Most of its life the battery socket on this motor is unused, and it needs a cap that keeps out water, coolant and oil to IP67. Fitters pull it off by hand, often with gloves on, and push it back without tools.

The socket stands on a flat plate. It is 13 x 5 mm with rounded ends and 11 mm high. A sealing bead round it measures 13.6 x 5.6 mm and starts 2 mm above the plate. On each long side a screw washer begins 7.25 mm from the socket's centre; the ends are free. There is 50 mm of free height above the plate.

The cap carries no load beyond the pull of a hand. We need 12,000 a year, plus spares for lost ones.

Nitrile rubber stands oil and coolant and stretches over the bead, so the cap is compression moulded in one piece over a core, with nothing to assemble.

The inside starts at the socket's own 13 x 5 mm and narrows by 1° a side. At the socket's top that makes it 0.19 mm tight on each side, which is the grip. The seal is lower down, where the bead presses about 0.3 mm into the wall all round. The same draft lets the core come out.

Walls and roof are 2 mm, soft enough to stretch over the bead. The cap is 17 mm high, so gloved fingers have something to hold, and its top edge is rounded by 2.5 mm.

At the mouth the wall flares by 0.8 mm over the lowest 2 mm. That stiffens the lip against tearing where it is stretched most, and still leaves almost 2 mm to the washers.

The part in build123d (millimetres):

```python
"""Cap."""

import functools
from build123d import *

DRAFT = 1
CAP_L = 17
CAP_W = 9
CAP_H = 17
CAP_FOOT = 0.8
CAP_FOOT_H = 2
BACKUP_L = 13
BACKUP_W = 5


@functools.cache
def cap_room():
    """It grips the socket by its draft and seals on the socket's bead"""
    with BuildPart() as room:
        with BuildSketch():
            SlotOverall(BACKUP_L, BACKUP_W)
        extrude(amount=CAP_H - 2, taper=DRAFT)
    return room.part


with BuildPart() as cap:
    with BuildSketch():
        SlotOverall(CAP_L, CAP_W)
    extrude(amount=CAP_H, taper=DRAFT)
    fillet(cap.faces().sort_by(Axis.Z)[-1].edges(), 2.5)
    with BuildSketch():  # flared foot
        SlotOverall(CAP_L + 2 * CAP_FOOT, CAP_W + 2 * CAP_FOOT)
    extrude(amount=CAP_FOOT_H, taper=25)
    add(cap_room(), mode=Mode.SUBTRACT)

result = cap.part
```
